Portions of dry kibble, pieces up to 12 mm, drop from a metering cup and must slide into a bowl further forward. Datum: the cup's axis, x forward, heights from the floor.

The food comes through an opening from x = 18 to 44 and 38 mm wide; the plate above ends at 96 mm. It must leave through a hole in the bowl's cover, 56 x 46 mm (x by y), centred at x = 90.3, whose top is at 46 mm. In between is the robot's floor, 50 to 53 mm high, with an opening 62.6 x 47 mm centred at x = 86.4. Two ribs on the floor, up to 55.4 mm high, face each other across the opening at x = 47.4 and 117.5. Two more under the plate, 45.8 mm apart, guide the top of the piece at its sides.

A gearbox fills the space behind x = 14.5 down to 71 mm. An infrared diode and a receiver, 3 mm cases that reach 4.3 mm from their flange, must see each portion go by.

The piece is shut in between plate and floor and stays in the robot. It is cleaned with a bottle brush. 10,000 a year.

The passage's middle moves 48 mm forward over 50 mm of height, which gives a slope of 46 degrees. Moulded copolyester has a smooth surface and suits food. The piece lies tilted in its mould, so the core draws straight along the passage.

The passage is 50 x 42 mm at the top, which is 50 x sin 46° = 36 mm square to the flow: three of the largest kibbles across. It widens by 0.8 mm on each side on its way down, so a piece that enters cannot wedge further on, and the core releases. Walls are 1.6 mm, thinning to 1.4 mm at the foot, and just pass the gearbox.

A collar 4 mm wide rests on the robot's floor behind and at both sides; in front it ends 0.5 mm short of the opening's edge. The floor's ribs hold the collar fore and aft, and the plate above keeps the chute down, so it needs no screws.

Kibble slides along the lower wall, so the light beam crosses only 2.5 mm above it, at 66 mm height. Two pads on the sides hold diode and receiver in line. Pad and wall together are 4.3 mm thick there, as much as the cases reach in, so their tips end flush with the passage's wall. At 3.6 mm the tips would stand more than 0.6 mm into the passage, where kibble and brush strike them.

The model, in OpenSCAD:

```openscad
// Chute.

$fn = 96;

FLOOR_Z = 53;
LEDGE_Z = 47;
SEAT_Z = 96;
// 36 x 42 square to the flow
CHUTE_X = 42;
CHUTE_L = 50;
CHUTE_W = 42;
CHUTE_SLOPE = 46;
CHUTE_WALL = 1.6;
// the light beam crosses this far over the chute's floor
BEAM_Z = 66;
BEAM_RISE = 2.5;

// The solid with flat faces between two four-sided polygons, near above far.
module frustum(near, far) {
    polyhedron(
        points = concat(near, far),
        faces = [
            [3, 2, 1, 0],
            [4, 5, 6, 7],
            for (k = [0:3]) [k, (k + 1) % 4, (k + 1) % 4 + 4, k + 4]
        ]
    );
}

// The shapes and their mirror images on the other side of the robot.
module both() {
    children();
    mirror([0, 1, 0]) children();
}

function chute_x(z) = CHUTE_X + (SEAT_Z - z) / tan(CHUTE_SLOPE);

CHUTE_FLARE = 0.016;
CHUTE_LIP = 4;

function mouth(z, grow, flare) =
    let (
        more = grow + (SEAT_Z - FLOOR_Z) * CHUTE_FLARE + (FLOOR_Z - z) * flare,
        long = CHUTE_L / 2 + more / sin(CHUTE_SLOPE),
        wide = CHUTE_W / 2 + more
    )
    [for (c = [[-1, -1], [1, -1], [1, 1], [-1, 1]]) [chute_x(z) + c[0] * long, c[1] * wide, z]];

// The chute's passage, which widens on its way down; grow gives its outside.
module chute_body(grow, top = SEAT_Z, foot = LEDGE_Z, flare = CHUTE_FLARE) {
    frustum(mouth(top, grow, flare), mouth(foot, grow, flare));
}

BEAM_X = chute_x(BEAM_Z) - CHUTE_L / 2
    + (BEAM_RISE - (SEAT_Z - BEAM_Z) * CHUTE_FLARE) / sin(CHUTE_SLOPE);
BEAM_Y = CHUTE_W / 2 + CHUTE_WALL + 3.2;  // the tips of diode and receiver end flush with the passage

module beam_holes() {
    translate([BEAM_X, 0, BEAM_Z])
        rotate([90, 0, 0])
            cylinder(r = 1.56, h = 2 * (BEAM_Y + 1), center = true);
}

function pad(z, half, out) =
    let (x = BEAM_X + chute_x(z) - chute_x(BEAM_Z), in = CHUTE_W / 2 + 1)
    [[x - half, in, z], [x + half, in, z], [x + half, out, z], [x - half, out, z]];

// Leads a portion from the outlet to the bowl's rear pocket; it slides through a light beam just over the floor
module chute() {
    difference() {
        union() {
            chute_body(CHUTE_WALL, SEAT_Z, FLOOR_Z);
            chute_body(CHUTE_WALL, FLOOR_Z, LEDGE_Z, -CHUTE_FLARE);
            // the collar rests on the chassis
            chute_body(CHUTE_WALL + CHUTE_LIP, FLOOR_Z + 2.4, FLOOR_Z);
            // seats of the light beam
            both() frustum(pad(BEAM_Z + 4, 4.2, BEAM_Y - 0.1), pad(FLOOR_Z + 1, 4.7, BEAM_Y + 0.3));
        }
        chute_body(0, SEAT_Z + 1, LEDGE_Z - 1);
        beam_holes();
    }
}

chute();
```
